The outer face of a humanoid robot's left thigh needs a light guard from below the knee drive down to the knee, to cover a 5 mm cable and the end of the knee shaft and to take knocks in a fall. Measured from the hip centre (x forward, z up), the thigh's flat face has M3 threads at (-40, -229), (6, -229), (21, -358) and (-18, -378) mm; the knee shaft, with a washer 26 mm across and 2.5 mm high plus nothing else above it, ends at (0, -420), and the cable comes in from above at about (46, -200), runs along the face past (27, -229) and goes in through an opening in the thigh at about (12, -250). The knee drive, 142 mm across, stands out of the same face round (-10, -143). Fifty are needed a year.

At 50 a year a mould can't pay, so the guard is printed in PA12 powder, which is tough and needs no supports under its hollow side.

It is a shallow tray, 13 mm high, with a 2.5 mm top and 3 mm sides. That leaves 10.5 mm inside for the cable and the shaft's washer. The upper edge is scooped out below the round knee drive, and a gap at its front end lets the cable in.

Four posts, 10 mm across, stand on the thigh. The screw heads lie deep in them on 2.5 mm of nylon, so a fall doesn't strike them.

Over the knee shaft a pad rises 3 mm further and meets the ground before the rest of the guard does. Its edges have a 2.5 mm radius and the tray's outer edge 5 mm. Three rounded windows save material, and none bares the cable on the thigh's face. The upper front corner stays closed, since a window 26 mm across at (34, -230) would bare about 23 mm of it. The long window begins at z = -272, 22 mm below the place where the cable goes into the thigh; there the cable already lies over 30 mm deep.

CAD program (CadQuery, mm):

```python
"""Outer thigh guard left."""

import math
import cadquery as cq

THIGH = 420
CLEAR = {2: 2.4, 2.5: 2.9, 3: 3.4, 4: 4.5, 5: 5.5, 6: 6.6}
THIGH_OUTER = -2
OUTER_GUARD = ((60, -200, 6), (31, -385, 60), (29, -450, 29), (-30, -450, 29), (-22, -330, 120), (-55, -216, 6), (0, -228, 70), (39, -200, 6))
OUTER_GUARD_HOLES = (((14, -290, 18), (14, -325, 9)), ((-28, -258, 8), (-18, -304, 6)), ((-15, -328, 4), (-14, -356, 4)))  # clear of the cable, which enters the thigh at (12, -250)
OUTER_GUARD_SCREWS = ((-40, -229), (6, -229), (21, -358), (-18, -378))
OUTER_GUARD_HIGH = 13
COVER_WALL = 2.5


def polar(radius, angle, centre=(0, 0)):
    return centre[0] + radius * math.cos(math.radians(angle)), centre[1] + radius * math.sin(math.radians(angle))


def plane_at(y):
    """A workplane in (x, z) at a depth y; negative extrusions go along +y."""
    return cq.Workplane("XZ", origin=(0, y, 0))


def outline(y, *corners):
    """A polygon of (u, v, corner radius). Radii that don't fit on a side shrink until they do."""
    spots = [cq.Vector(*c[:2]) for c in corners]
    count = len(spots)
    ways = [spots[(k + 1) % count] - spots[k] for k in range(count)]
    turns = [ways[k - 1].getAngle(ways[k]) for k in range(count)]
    wanted = [c[2] * math.tan(t / 2) for c, t in zip(corners, turns)]
    room = [min(1, ways[k].Length / (wanted[k] + wanted[(k + 1) % count])) for k in range(count)]
    legs = [wanted[k] * min(room[k - 1], room[k]) for k in range(count)]
    sketch = plane_at(y)
    end = None
    for k in range(count):
        before, after = ways[k - 1].normalized(), ways[k].normalized()
        start = spots[k] - before * legs[k]
        if end is None:
            sketch = sketch.moveTo(start.x, start.y)
        elif (start - end).Length > 1e-4:
            sketch = sketch.lineTo(start.x, start.y)
        radius = legs[k] / math.tan(turns[k] / 2)
        middle = spots[k] + (after - before).normalized() * (radius / math.cos(turns[k] / 2) - radius)
        end = spots[k] + after * legs[k]
        sketch = sketch.threePointArc((middle.x, middle.y), (end.x, end.y))
    return sketch.close()


def belt(y, a, b):
    """The outline of a belt round two wheels (u, v, radius)."""
    way = math.degrees(math.atan2(b[1] - a[1], b[0] - a[0]))
    spread = math.degrees(math.acos((a[2] - b[2]) / math.dist(a[:2], b[:2])))
    return (
        plane_at(y)
        .moveTo(*polar(a[2], way - spread, a))
        .lineTo(*polar(b[2], way - spread, b))
        .threePointArc(polar(b[2], way, b), polar(b[2], way + spread, b))
        .lineTo(*polar(a[2], way + spread, a))
        .threePointArc(polar(a[2], way + 180, a), polar(a[2], way - spread, a))
        .close()
    )


KNEE = (0, -THIGH)
top = THIGH_OUTER + OUTER_GUARD_HIGH

# a shallow tray with rounded edges that stands on the thigh's face
guard = outline(THIGH_OUTER, *OUTER_GUARD).extrude(-OUTER_GUARD_HIGH).faces(">Y").edges().fillet(5)
guard = guard.cut(outline(THIGH_OUTER, *OUTER_GUARD).offset2D(-COVER_WALL - 0.5).extrude(-(OUTER_GUARD_HIGH - COVER_WALL)))

# open side
guard = guard.cut(plane_at(THIGH_OUTER).center(46, -200).rect(14, 20).extrude(-(OUTER_GUARD_HIGH - COVER_WALL - 1)))

# screw posts, windows and screw holes
guard = guard.union(plane_at(THIGH_OUTER).pushPoints(OUTER_GUARD_SCREWS).circle(5).extrude(-(OUTER_GUARD_HIGH - 2)))
for window in OUTER_GUARD_HOLES:
    guard = guard.cut(belt(THIGH_OUTER + 1, *window).extrude(-(OUTER_GUARD_HIGH - 1)))
guard = guard.cut(plane_at(THIGH_OUTER).pushPoints(OUTER_GUARD_SCREWS).circle(CLEAR[3] / 2).extrude(-OUTER_GUARD_HIGH))
guard = guard.cut(
    plane_at(THIGH_OUTER + COVER_WALL).pushPoints(OUTER_GUARD_SCREWS).circle(6.5 / 2).extrude(-(OUTER_GUARD_HIGH - COVER_WALL))
)

guard = guard.union(belt(top, (*KNEE, 23), (6, -384, 15)).extrude(-3))  # knee pad
result = guard.faces(">Y").edges().fillet(2.5)
```
